- Clamps the outer race of a robot joint's crossed roller bearing, and fixes the whole drive to its arm link.
- Datum: the race's exposed face. The bearing is 90 mm outside and stands 2.3 mm proud of the housing's 105 mm rim.
- Eight M4 screws on a 98 mm circle pass through into the link, tightened to 4.5 kN each. Their friction must carry 165 N m. Two M3 screws on the same circle hold the drive together on the bench.
- A 70 x 80 x 5 mm lip seal must sit round a turning hub 69.96 mm across.
- The surrounding bore is 106.5 mm. The next link turns 12 mm above the datum.
- Inside is gear grease.
- 360 a year.

The screws pull outside the bearing, so the ring is bent like a dished washer. I estimate 250 MPa at the holes, still to be tested. That is about the yield of 6061 aluminium, so the ring is 42CrMo4, turned from tube sold quenched and tempered, then blackened.

Eight screws at 4.5 kN, with friction of 0.15 at 49 mm radius, pass 265 N m against the 165 asked.

The web over the bearing is 7 mm thick. A 2 mm skirt centres the ring on the race and stops 0.3 mm short of the housing, so the clamping force always lands on the bearing. The screw heads sit on a step 7 mm above the datum; being 4 mm high, they end level with the ring's top, 1 mm under the turning link. The raised collar inside them holds the seal in an 80 mm bore, against a 78 mm shoulder.

The part in build123d (millimetres):

```python
"""Large outer clamp ring. Its rim centres it on the roller bearing.

z runs toward the turning link; z = 0 is the drive's seat on its own link, and the race's exposed face, the brief's datum, lies at z = 45.
"""

import math
from types import SimpleNamespace
from build123d import *

def sin(degrees):
    return math.sin(math.radians(degrees))


def cos(degrees):
    return math.cos(math.radians(degrees))


def around(pcd, count, start=0):
    return [(pcd / 2 * cos(start + k * 360 / count), pcd / 2 * sin(start + k * 360 / count)) for k in range(count)]


CLEAR = {3: 3.4, 4: 4.5, 5: 5.5, 6: 6.6, 8: 9}
SLIP = 0.04
LEAD = 0.5  # lead-in chamfer
BOARD_T = 1.6
STANDOFF_LOW = 10
STANDOFF_HIGH = 12
CABLE_PLATE_T = 1.5
BOARD_SHIM = (3, 6, 0.5)  # shim for the drive's circuit board, DIN 988: bore, outside, thickness
ARCH = 8
RING_SCREWS, HUB_HOLES, SPLINE_SCREWS = 8, 8, 12
NIP, RING_PILOT = 0.3, 2  # the clamp rings stay this clear of housing and hub, so that they always bear on the roller bearing
SHIELD_PILOT = 2.5
KEEPER_L = 10


def drive(**sizes):
    """A drive's sizes, with the levels of its stack."""
    s = SimpleNamespace(**sizes)
    s.roller_z = s.flange_l - s.roller[2]
    s.ring_z = s.flange_l + s.ring_t
    s.ring_top = s.ring_z + s.m
    s.ring_tap = s.ring_screw - s.ring_z + s.m / 2
    s.rim_z = s.flange_l - RING_PILOT - NIP
    s.link_z = s.ring_top + 1  # the driven link's face
    s.inner_top = s.link_z + 2
    s.hub_top = s.flange_l - 2.6
    s.web_top = s.inner_top + s.web
    s.spline_top = s.roller_z - 0.5 - s.disc
    s.cup_z = s.spline_top - s.cup_l
    s.wall_z = s.cup_z - s.mid_wall
    s.stack_top = s.wall_z - 1 - s.coil
    s.stack_z = s.stack_top - s.stack
    s.end_z = s.stack_z - s.coil - 1 - SHIELD_PILOT
    s.shield_z = s.end_z - s.shield
    s.brake_z = s.shield_z - s.brake_l
    s.tail_z = s.brake_z - 4
    s.standoff_z = s.brake_z - BOARD_SHIM[2]
    s.board_z = s.standoff_z - STANDOFF_LOW
    s.code_z = s.board_z + 2.5
    s.parts_z = s.board_z - BOARD_T
    s.arch_z = s.parts_z - ARCH
    s.plate_z = s.parts_z - STANDOFF_HIGH
    s.back_z = s.plate_z - CABLE_PLATE_T
    s.front_z = s.spline_top + 2.5
    s.cam_z = s.spline_top - s.spline_w + 0.5
    s.land = (s.stack_top + 4, s.cam_z - 2)  # the shaft seal's
    s.keys = [Pos(d / 2 - s.key_seat, 0, z) * Rot(0, 90, 0) for d, z in ((s.front[0], s.spline_top + 1.5 - s.spline_w / 2), (s.rear[0] - 1, s.brake_z + s.brake_l / 2))]  # wave generator, brake
    s.lead_r = (s.stator + s.air_gap) / 4
    s.ring_holes = around(s.ring_pcd, RING_SCREWS, 22.5)
    s.outer_keepers, s.inner_keepers = around(s.ring_pcd, 2), around(s.roller[0] - 7, 2, 112.5)
    s.keeper_z = s.hub_top + KEEPER_L / 2
    s.clock_hole = around(s.ring_pcd, 1, 45)
    s.dowel_hole, *s.hub_holes = around(s.hub_pcd, HUB_HOLES)
    s.spline_holes = around(s.spline_pcd, SPLINE_SCREWS)
    s.cup_holes = around(s.cup_pcd, s.cup_screws)
    s.cup_pins = around(s.cup_pcd, s.cup_screws // 2, 180 / s.cup_screws)
    s.brake_holes = around(s.body_d - 7, 3)
    return s


BIG = drive(name="Large", ratio=121, rated=110, peak=165, key_seat=1.2, wire=1.8, dowel=28, m=4, hub_m=5, flange_d=105, flange_l=45, pilot_d=91, body_d=84, ring_pcd=98, ring_t=7, hub_pcd=48, web=6, disc=8,
            roller=(60, 90, 13), roller_pitch=74.2, seal=(70, 80, 5), shaft_seal=(19, 24, 3), front=(17, 26, 5), rear=(25, 37, 7), tail=(12, 18, 4),
            spline_d=85, spline_w=10, spline_pcd=75, spline_pilot=68, teeth_d=63.5, cup_screws=8, cup_l=30, cup_boss=42, cup_t=5, cup_pcd=32, mid_wall=8.5,
            stator=70, stack=18, coil=5, rim=2, air_gap=51, rotor_bore=40, shield=4.5, brake_l=14, ring_screw=60, keeper=16, hub_screw=30, hub_tap=9, spline_screw=16, cup_screw=14, brake_screw=20)
DOWN = (Align.CENTER, Align.CENTER, Align.MAX)


def profile(*points, on=Plane.XZ):
    """Half section of a round piece from (diameter, z) corners; a third number chamfers that corner or, if negative, rounds it."""
    with BuildSketch(on) as half:
        Polygon(*[(p[0] / 2, p[1]) for p in points], align=None)
        for d, z, size in (p for p in points if len(p) == 3):
            corner = half.vertices().sort_by_distance((d / 2, z, 0))[0]
            chamfer(corner, size) if size > 0 else fillet(corner, -size)
    return half.sketch


def on_top(z, points):
    return [Pos(x, y, z) for x, y in points]


def drill(places, d, depth):
    with Locations(*places):
        Cylinder(d / 2, depth, align=DOWN, mode=Mode.SUBTRACT)


s = BIG

step, rim = s.ring_z, s.flange_l - RING_PILOT
with BuildPart() as ring:
    revolve(profile((s.seal[1] - 2, s.flange_l), (s.roller[1] + SLIP, s.flange_l), (s.roller[1] + SLIP, rim, 0.3), (s.flange_d, rim, 0.3), (s.flange_d, step, 0.3), (s.seal[1] + 7, step),
                    (s.seal[1] + 7, s.ring_top, LEAD), (s.seal[1], s.ring_top, LEAD), (s.seal[1], s.ring_top - s.seal[2]), (s.seal[1] - 2, s.ring_top - s.seal[2])), Axis.Z)
    drill(on_top(step, s.ring_holes), CLEAR[s.m], step - rim)
    drill(on_top(step, s.outer_keepers), CLEAR[3], step - rim)

result = ring.part
```
